- A drain pipe, 28 mm across, hangs from the thin floor of a water tank. This part keeps a pull on its hose from bending that floor.
- Datum: the underside of the frame, midway between two parallel 30 mm square tubes. Their middles are 168 apart and their corners are rounded to 3 mm.
- The pipe passes upright, 50 to the left of the datum. The tank's floor is 30 above it.
- The hose pulls with up to 100 N, level, 79 below the datum.
- A valve lever sweeps past 23 below the datum.
- Wet floor, splashed daily.
- One for each machine, 100 a year.

I hold the pipe at a second level, so that a pull becomes two forces in the planes of the sheets instead of a bending moment in the floor. With the tank's floor about 32 mm above, 100 N on the hose gives 100 x 110 / 32 = 345 N in this brace and about 245 N back in the floor.

A flat plate under both tubes does that. It is 2 mm 304 stainless, laser-cut without a fold, welded to tubes and pipe, and pickled. At 192 mm it ends where the tubes' flat undersides end, so its ends touch the tubes without a gap. The end welds lie on the start of the round corners, which fall away by 0.8 mm in the first 2 mm, and the bead fills that.

The hole is 28.2 mm. With a width of 44 mm, 7.9 mm stays on each side of it, which in shear sees 345 / (2 x 7.9 x 2) = 11 MPa. The lever still has 21 mm above it.

CAD program (build123d, mm):

```python
"""Drain brace. Under two cross tubes; it takes a push on the hose tail off the tank's floor."""

from build123d import *

SEAM = 0.2
POST_W = 57
TUBE = 30
TUBE_R = 3
CROSS_PITCH = 168
CROSS_XS = [-POST_W - 1 - TUBE / 2 - k * CROSS_PITCH for k in range(4)]
DRAIN_X = -375
DRAIN_D = 28
BRACE_W = 44
BRACE_T = 2
UP = (Align.CENTER, Align.CENTER, Align.MIN)


def post(d, z0, z1, places=((0, 0),), mode=Mode.ADD):
    with Locations(*places), Locations((0, 0, min(z0, z1))):
        Cylinder(d / 2, abs(z1 - z0), align=UP, mode=mode)


def bore(d, z0, z1, places=((0, 0),)):
    post(d, z0, z1, places, Mode.SUBTRACT)


def pierce(d, places):
    """Holes through a sheet, one at each place on its face."""
    bore(d, -5, 5, places)


def slab(length, width, radius, z0, z1, mode=Mode.ADD):
    with BuildSketch(Plane.XY.offset(z0)) as outline:
        RectangleRounded(length, width, radius)
    extrude(outline.sketch, z1 - z0, mode=mode)


with BuildPart() as part:
    slab(CROSS_PITCH + TUBE - 2 * TUBE_R, BRACE_W, 3, -BRACE_T, 0)
    pierce(DRAIN_D + SEAM, [(DRAIN_X - CROSS_XS[1] + CROSS_PITCH / 2, 0)])

result = part.part
```
